- Fixed body of a robot wrist reducer. Datum: the mounting face, z = 0, with +z into the wrist.
- Wrist: 123 H7 bore; bolt circle 135 mm. Three places 12° apart are centred on each of 45, 135, 225 and 315°. All take M6 screws except those at 135 and 315°, which are plain wrist face.
- Removal must need no prying.
- Sixty hardened pins, 2.996 x 21.8 mm, stand on a 100 mm circle between z = -7.2 and 15 and turn in place. Discs inside them sweep 99.4 mm.
- Two bearing rings, 108.05 x 12 mm, each with a 1 mm spacer behind it, press against those two levels from outside. They open the pin circle by 0.012 mm.
- Shaft seal 110 x 12 mm, z = -34 to -22, fitted from below.
- Room: 130 mm between flat walls, 150 mm over corners.
- On the +x side, two M4 threads 31.5 mm apart at z = -7.5, in a flat face 63.5 mm from the axis.
- Torque 735 N m, tilting 216 N m.
- 3,000 a year.

The pins and both bearing rings must share one axis, so one casting holds them all. Ductile iron is sand cast, then turned and milled. The sixty grooves are broached in one stroke and the ring seats ground true to them.

- The groove circle is 99.982 mm: 0.012 mm for the rings' press fit, 0.006 mm for the pins' play.
- The 99.7 mm bore clears the discs by about 0.16 mm. It leaves groove mouths of 2.98 mm, narrower than a pin, so pins can't fall inward.
- At least 8.7 mm of iron backs the grooves, except at the ends of the two M4 holes, where 5.6 mm is left.
- The 108 mm seats end on shoulders at z = 15 and -7.2. The seal's 110 mm seat is larger, so the lower ring passes through it.
- The 13 mm flange is cut from 145 mm round to 123 and 126 mm across flats, which leaves four corners for the screws. Pads bring the width to 127 mm; one has two M4 holes.
- M6 threads at 135 and 315° jack the unit off the plain wrist face.

The model, in build123d:

```python
"""Housing."""

from math import acos, cos, radians, sin, tan
from build123d import *

EDGE = 0.5                  # usual chamfer
SMALL_EDGE = 0.3
ROOT = 0.5                  # radius in a turned corner
DRILL_POINT = 140
M4 = (4, 0.7)
M6 = (6, 1)
M6_CLEAR = 6.6
RING_PINS = 60
PIN_CIRCLE = 100
RING_PIN_D = 3
GRADED_PIN_D = RING_PIN_D - 0.004   # its grades all lie under size; the mesh is drawn for a middle one
GROOVE_PLAY = 0.006         # a ring pin turns in its groove, and lies on the groove's bottom
BAND_GROWTH = 0.012         # the outer rings' press fit and preload open the grooves' circle, so it is broached this much smaller
GROOVE_D, GROOVE_CIRCLE = GRADED_PIN_D + GROOVE_PLAY, PIN_CIRCLE - GROOVE_PLAY - BAND_GROWTH
DISC_T = 10
SPACER_T = 2
END_PLAY = 0.2              # of discs and spacer together
GEAR_W = 2 * DISC_T + SPACER_T + END_PLAY
MOUNT_Z = 40
GEAR_TOP = 55
GEAR_BOTTOM = GEAR_TOP - GEAR_W
FLANGE_D, FLANGE_T = 145, 13
FLATS_X, FLATS_Y = 123, 126
PAD_H, PAD_W, PAD_R = 2, 45, 1.5
PAD_X = FLATS_X / 2 + PAD_H
PAD_HOLE_PITCH, PAD_HOLE_Z = 31.5, -7.5
PAD_THREAD, PAD_DRILL, PAD_SINK = 6, 8, 4.6     # two depths, and the countersink's diameter
BOLT_CIRCLE, BOLT_STEP, BOLT_SINK = 135, 12, 8.6
LOBE_ANGLES = (45, 135, 225, 315)
JACK_ANGLES = (135, 315)
BOLT_ANGLES = [a + k * BOLT_STEP for a in LOBE_ANGLES for k in (-1, 0, 1) if k or a not in JACK_ANGLES]
JACK_SINK, JACK_LAND = 8, 6
PILOT_D, PILOT_H = 123, 11.5
BARREL_D, BARREL_H = 121, 21
RIM_D, RIM_H = 110.5, 25
SKIRT_D, SKIRT_L = 116, 34.5
BAND_BORE = 99.7
BAND_TOP, BAND_BOTTOM = GEAR_TOP - MOUNT_Z, GEAR_BOTTOM - MOUNT_Z
SEAL_D = 110
SEAL_W = 12
SEAL_Z = MOUNT_Z - SKIRT_L + EDGE
LEAD_ANGLE = 15             # lead-in for the lip seal
RING_D = 108
DOWN = (Align.CENTER, Align.CENTER, Align.MAX)


def polar(r, angle):
    return r * cos(radians(angle)), r * sin(radians(angle))


def lead(step):
    """The length of a lead-in cone that rises by step."""
    return step / tan(radians(LEAD_ANGLE))


def point_length(d, angle=DRILL_POINT):
    return d / 2 / tan(radians(angle / 2))


def trace(corners):
    """Lines and arcs through corners (r, z). "C" and a size chamfers a corner, "R" rounds it, and "arc" reaches it on a curve.
    Gives (r, z, radius) for each end; the radius is 0 on a line and positive where the arc turns left."""
    path = []
    for k, (r, z, *how) in enumerate(corners):
        if not how or how[0] == "arc":
            path.append((r, z, how[1] if how else 0))
            continue
        here = Vector(r, z)
        back, on = ((Vector(*corners[i % len(corners)][:2]) - here).normalized() for i in (k - 1, k + 1))
        rounded = how[0] == "R"
        reach = how[1] / tan(acos(back.dot(on)) / 2) if rounded else how[1]
        a, b = here + back * reach, here + on * reach
        path += [(a.X, a.Y, 0), (b.X, b.Y, (how[1] if on.cross(back).Z > 0 else -how[1]) if rounded else 0)]
    return path


def section(corners):
    """Half the section of a round piece, as a sketch to revolve about z."""
    path = trace(corners)
    with BuildSketch(Plane.XZ) as half:
        with BuildLine():
            for (*a, _), (*b, radius) in zip(path[-1:] + path, path):
                if radius:
                    RadiusArc(tuple(a), tuple(b), -radius)
                else:
                    Line(tuple(a), tuple(b))
        make_face()
    return half.sketch


def blind_hole(d, depth, drill_d, drill_depth, sink):
    """A countersunk hole that is tapped or reamed to depth and drilled further, as a tool to subtract."""
    with BuildPart() as hole:
        revolve(section([(0, 0), (0, -drill_depth - point_length(drill_d)), (drill_d / 2, -drill_depth), (drill_d / 2, -depth),
                         (d / 2, -depth), (d / 2, (d - sink) / 2), (sink / 2, 0)]), Axis.Z)
    return hole.part


def tapped_hole(thread, depth, drill_depth, sink):
    d, pitch = thread
    return blind_hole(d, depth, round(d - pitch, 1), drill_depth, sink)


SEAL_SEAT = SEAL_Z + SEAL_W - MOUNT_Z
HOUSING_OUTSIDE = [
    (SKIRT_D / 2, -SKIRT_L, "C", EDGE), (SKIRT_D / 2, -FLANGE_T, "R", 2 * ROOT), (FLANGE_D / 2, -FLANGE_T, "C", EDGE),
    (FLANGE_D / 2, 0, "C", EDGE), (PILOT_D / 2, 0, "R", ROOT), (PILOT_D / 2, PILOT_H, "C", SMALL_EDGE), (BARREL_D / 2, PILOT_H, "R", ROOT),
    (BARREL_D / 2, BARREL_H), (RIM_D / 2, RIM_H)]
HOUSING_INSIDE = [
    (RING_D / 2, RIM_H, "C", EDGE), (RING_D / 2, BAND_TOP, "R", ROOT), (BAND_BORE / 2, BAND_TOP), (BAND_BORE / 2, BAND_BOTTOM),
    (RING_D / 2, BAND_BOTTOM, "R", ROOT), (RING_D / 2, SEAL_SEAT, "C", SMALL_EDGE), (SEAL_D / 2, SEAL_SEAT, "R", ROOT),
    (SEAL_D / 2, -SKIRT_L + lead(SMALL_EDGE)), (SEAL_D / 2 + SMALL_EDGE, -SKIRT_L)]

with BuildPart() as housing:
    revolve(section(HOUSING_OUTSIDE + HOUSING_INSIDE), Axis.Z)
    with BuildSketch(Plane.XY.offset(-FLANGE_T)) as flats:
        Rectangle(FLANGE_D + 10, FLANGE_D + 10)
        Rectangle(FLATS_X, FLATS_Y, mode=Mode.SUBTRACT)
        Rectangle(2 * PAD_X, PAD_W, mode=Mode.SUBTRACT)
        fillet([v for v in flats.vertices() if abs(abs(v.X) - FLATS_X / 2) + abs(abs(v.Y) - PAD_W / 2) < 0.01], PAD_R)
    extrude(amount=FLANGE_T, mode=Mode.SUBTRACT)
    with BuildSketch(Plane.YZ):                             # chamfers along the plain flats
        with GridLocations(FLATS_Y, 0, 2, 1):
            RegularPolygon(EDGE, 4)
    extrude(amount=FLANGE_D / 2, both=True, mode=Mode.SUBTRACT)
    with Locations([polar(BOLT_CIRCLE / 2, a) for a in BOLT_ANGLES]):
        CounterSinkHole(M6_CLEAR / 2, BOLT_SINK / 2, FLANGE_T, 90)
    with Locations([polar(BOLT_CIRCLE / 2, a) for a in JACK_ANGLES]):
        CounterSinkHole(M6[0] / 2, JACK_SINK / 2, FLANGE_T, 90)
        with Locations((0, 0, -JACK_LAND)):
            Cylinder(M6_CLEAR / 2, FLANGE_T - JACK_LAND, align=DOWN, mode=Mode.SUBTRACT)
    with Locations([Plane((PAD_X, side * PAD_HOLE_PITCH / 2, PAD_HOLE_Z), z_dir=(1, 0, 0)) for side in (1, -1)]):
        add(tapped_hole(M4, PAD_THREAD, PAD_DRILL, PAD_SINK), mode=Mode.SUBTRACT)
    with BuildSketch(Plane.XY.offset(BAND_BOTTOM)):         # the ring pins' grooves
        with PolarLocations(GROOVE_CIRCLE / 2, RING_PINS):
            Circle(GROOVE_D / 2)
    extrude(amount=GEAR_W, mode=Mode.SUBTRACT)
    with Locations((0, 0, BAND_TOP)), PolarLocations(GROOVE_CIRCLE / 2, RING_PINS):     # their lead-ins
        Cone(0, GROOVE_D / 2 + SMALL_EDGE, GROOVE_D / 2 + SMALL_EDGE, align=DOWN, mode=Mode.SUBTRACT)

result = housing.part
```
